Chips and coolant mist must stay out of a ball nut, and its grease must stay in. This seal does that at either end of the nut, around a turning threaded shaft. Heights are from the floor of its recess, outward.

- Recess: 16.5 mm across, bore 12.8 mm behind it. The floor has a round notch, 2 mm across and 1 mm deep, 7.1 mm from the axis.
- A wire clip occupies the space from 2.1 mm up.
- Shaft: 11.95 mm over the crests, right-hand groove with a lead of 4 mm. The groove has flank arcs of 1.28 mm radius about a 12.3 mm ball circle, and a 0.6 mm flat root 9.5 mm across.
- Seen from outside, the groove's centre passes 45° anticlockwise of the notch at a height of 1.6 mm.
- Rubbing speed: up to 1.9 m/s, greased, at 10 to 60 °C.
- Quantity: 40,000 a year; one pattern for both ends.

A round lip would leave the groove open, so the blade has the shaft's own section, with a ridge that fills the groove. NBR resists the grease and coolant mist.

The ring is moulded 16.7 mm across. The 16.5 mm recess closes it by 0.2 mm, which presses the blade about 0.1 mm onto crest and groove. The blade is 0.8 mm thick, thin enough to flex and to strip off the mould's threaded core. Behind it the ring opens to 13.2 mm, so only the blade rubs.

A ridge out of step with the thread would jam or leak. A 1.9 mm key, 0.8 mm high, therefore sits in the notch and stops the wiper turning with the shaft. The ring is 2 mm wide in all, which leaves 0.1 mm to the clip. Half a turn about a cross axis leaves a right-hand thread right-handed, so the same piece serves both ends.

CAD program (CadQuery, mm):

```python
"""Wiper. A keyed ring with a thin blade of the shaft's own section, whose ridge crosses +x at z = 0.

z = 0 is the middle of the blade, 1.6 above the recess's floor; +z points out of the nut.
"""

from math import atan, cos, degrees, pi, radians, sin
import cadquery as cq

LEAD = 4
BALL_CIRCLE = 12.3
ARCH_R = 1.28
ARCH_RADIAL, ARCH_ACROSS = 0.063, 0.053  # each arc's centre beyond the ball's: 0.042 of axial play
LEAD_ANGLE = degrees(atan(LEAD / (pi * BALL_CIRCLE)))
SHAFT_D = 12
CREST_D, CREST_R = SHAFT_D - 0.05, 0.25  # as lapped
ROOT_D, ROOT_W = 9.5, 0.6  # relief along the groove's root
FLANK_START, FLANK_END = 23, 73  # the arch between relief and crest, in degrees from the root
RECESS_D = 16.5
NOTCH_D, NOTCH_DEPTH, NOTCH_AT, NOTCH_ANGLE = 2, 1, 7.1, -45  # in the recess's floor, for the wiper's key
WIPER_D, WIPER_BORE = RECESS_D + 0.2, 13.2  # as moulded: the recess closes it, and presses its blade 0.1 onto the shaft
WIPER_W, BLADE_W = 2, 0.8  # seated, the wiper leaves 0.1 to the clip
KEY_D, KEY_H = NOTCH_D - 0.1, NOTCH_DEPTH - 0.2  # keeps the blade in step with the groove


def one_turn(section):
    """One turn of a section drawn in (radius, across the groove)."""
    helix = cq.Wire.makeHelix(LEAD, LEAD, BALL_CIRCLE / 2)
    return section.sweep(helix, isFrenet=True)


def flank(angle, side, beyond=0):
    """The arch's upper flank in that section, so many degrees from its root; side is -1 in the shaft, 1 in the nut."""
    r = ARCH_R + beyond
    return (
        BALL_CIRCLE / 2 - side * ARCH_RADIAL + side * r * cos(radians(angle)),
        -ARCH_ACROSS + r * sin(radians(angle)),
    )


def below(point):
    """The same point on the lower flank."""
    return point[0], -point[1]


def shaft_groove():
    """Root relief, arch, and the round into the crest."""
    start = flank(FLANK_START, -1)
    middle = flank((FLANK_START + FLANK_END) / 2, -1)
    end = flank(FLANK_END, -1)
    x, y = flank(FLANK_END, -1, CREST_R)  # the round's centre
    half = radians(FLANK_END / 2)
    bend = (x + CREST_R * cos(half), y - CREST_R * sin(half))
    top = (x + CREST_R, y)
    return (
        cq.Workplane("XZ")
        .transformed(rotate=(LEAD_ANGLE, 0, 0))
        .moveTo(ROOT_D / 2, -ROOT_W / 2)
        .lineTo(ROOT_D / 2, ROOT_W / 2)
        .lineTo(*start)
        .threePointArc(middle, end)
        .threePointArc(bend, top)
        .lineTo(BALL_CIRCLE / 2 + ARCH_R, 0)
        .lineTo(*below(top))
        .threePointArc(below(bend), below(end))
        .threePointArc(below(middle), below(start))
        .close()
    )


ridge = one_turn(shaft_groove())
blade = (
    cq.Workplane("XY")
    .circle(WIPER_D / 2)
    .circle(CREST_D / 2)
    .extrude(2 * LEAD, both=True)
    .union(ridge.translate((0, 0, -LEAD)))
    .union(ridge)
    .intersect(cq.Workplane("XY").cylinder(BLADE_W, RECESS_D))
)
ring = (
    cq.Workplane("XY", origin=(0, 0, -BLADE_W / 2))
    .circle(WIPER_D / 2)
    .circle(WIPER_BORE / 2)
    .extrude(BLADE_W - WIPER_W)
)
key = (
    cq.Workplane("XY", origin=(0, 0, BLADE_W / 2 - WIPER_W))
    .moveTo(NOTCH_AT, 0)
    .circle(KEY_D / 2)
    .extrude(-KEY_H)
    .rotate((0, 0, 0), (0, 0, 1), NOTCH_ANGLE)
    .cut(cq.Workplane("XY").circle(WIPER_BORE / 2).extrude(-2 * WIPER_W))
)

result = blade.union(ring).union(key)
```
